An aerial mast is clamped outside the rear wall of a rover's body, near its left corner. The walls are 3 mm laminate and too soft to hold it alone. Design the stiffener inside that corner, one a year. Datum: the inside corner, measured from the side wall, forward from the rear wall, and up from the floor.

- Two clamps, at heights 40 and 140 mm. Each has two M5 bolts through the rear wall, 63 and 81 mm from the side wall. Their nuts need a spanner from inside.
- Load: a snag pulls the upper clamp rearward with 670 N and presses the lower one forward with 570 N, both at the mast's axis, 33 mm from the side wall.
- An angle runs along the rear wall: its 25 mm level leg has its top at 216 mm, its upright leg is 15 x 2 mm.
- Keep clear: a fan from 109 mm off the side wall; a cable nut of 22 mm at 69 mm, 172 mm up; a tray 33 mm forward, from 34 mm off the side wall.

The bolts' load should reach stiff edges: the side wall, the floor and the angle at the top. So each clamp gets a channel behind the rear wall, from the side wall to an upright post.

The channels are 26 mm high and 28 mm deep, with a 4 mm back and 3 mm flanges. They open forward, which leaves the nuts in reach. The mast stands outboard of both bolts, so over the 97 mm span its 670 N bends one with about 28 N m, or 26 MPa. PA12 breaks near 48.

A 3 mm plate, 40 x 126 mm, spreads the outer ends over the side wall. The post has a 3 mm web with flanges and a broad foot on the floor. Its top passes in front of the angle's upright leg and meets the level one. Both ends are bonded.

A single print replaces a dozen cut and glued strips. The depth of 28 mm clears the tray.

The part in CadQuery (millimetres):

```python
"""Left mast brace. The brief's corner lies at x = 269, y = 0, z = 243: the side wall is at +x, forward is -y, and z is up."""

import cadquery as cq

CLEARANCE = {3: 3.4, 4: 4.5, 5: 5.5, 6: 6.6}
GLUE = 0.1  # bond line
BODY_W = 544
FLOOR_Z = 240
DECK_Z = 464
WALL, LID_T = 3, 1
EDGE_R = 6
HALF_W = BODY_W / 2
WALL_TOP, INSIDE_X, INSIDE_Z = DECK_Z - LID_T, HALF_W - WALL, FLOOR_Z + WALL
WALL_FOOT = FLOOR_Z + EDGE_R
RIM = 15
END_RIM = (25, RIM, 2)
GASKET_ROOM = 4
RIM_Z = WALL_TOP - GASKET_ROOM
MAST_X = 236
CLAMP_Z = (283, 383)
CLAMP_BOLTS = (-48, -30)
BRACE_X, BRACE_DEEP, BRACE_T, BRACE_BACK, BRACE_BAND, BRACE_SIDE = 172, 28, 3, 4, 26, 40


def slab(x, y, z):
    """A block between two values of each coordinate."""
    return cq.Workplane("XY", origin=(min(x), min(y), min(z))).box(
        abs(x[1] - x[0]), abs(y[1] - y[0]), abs(z[1] - z[0]), centered=False
    )


post, deep, rim = (BRACE_X, BRACE_X + BRACE_T), (0, -BRACE_DEEP), RIM_Z - END_RIM[1] - GLUE

brace = slab(post, deep, (INSIDE_Z, rim))
brace = brace.union(slab(post, (-END_RIM[2] - GLUE, -END_RIM[0]), (rim, RIM_Z - END_RIM[2])))
for y in (0, BRACE_T - BRACE_DEEP):
    brace = brace.union(slab((BRACE_X - 9, BRACE_X), (y, y - BRACE_T), (WALL_FOOT, rim)))
brace = brace.union(slab((BRACE_X - 9, BRACE_X + 18), deep, (INSIDE_Z, WALL_FOOT)))
brace = brace.union(
    slab((INSIDE_X - BRACE_T, INSIDE_X), (0, -BRACE_SIDE), (CLAMP_Z[0] - BRACE_BAND / 2, CLAMP_Z[1] + BRACE_BAND / 2))
)
for z in CLAMP_Z:
    brace = brace.union(slab((BRACE_X, INSIDE_X), deep, (z - BRACE_BAND / 2, z + BRACE_BAND / 2)))
    brace = brace.cut(
        slab(
            (post[1], INSIDE_X - BRACE_T),
            (-BRACE_BACK, -BRACE_DEEP),
            (z + BRACE_T - BRACE_BAND / 2, z - BRACE_T + BRACE_BAND / 2),
        )
    )

bolts = (
    cq.Workplane("XZ")
    .pushPoints([(MAST_X + x, z) for z in CLAMP_Z for x in CLAMP_BOLTS])
    .circle(CLEARANCE[5] / 2)
    .extrude(BRACE_BACK)
)

result = brace.cut(bolts)
```
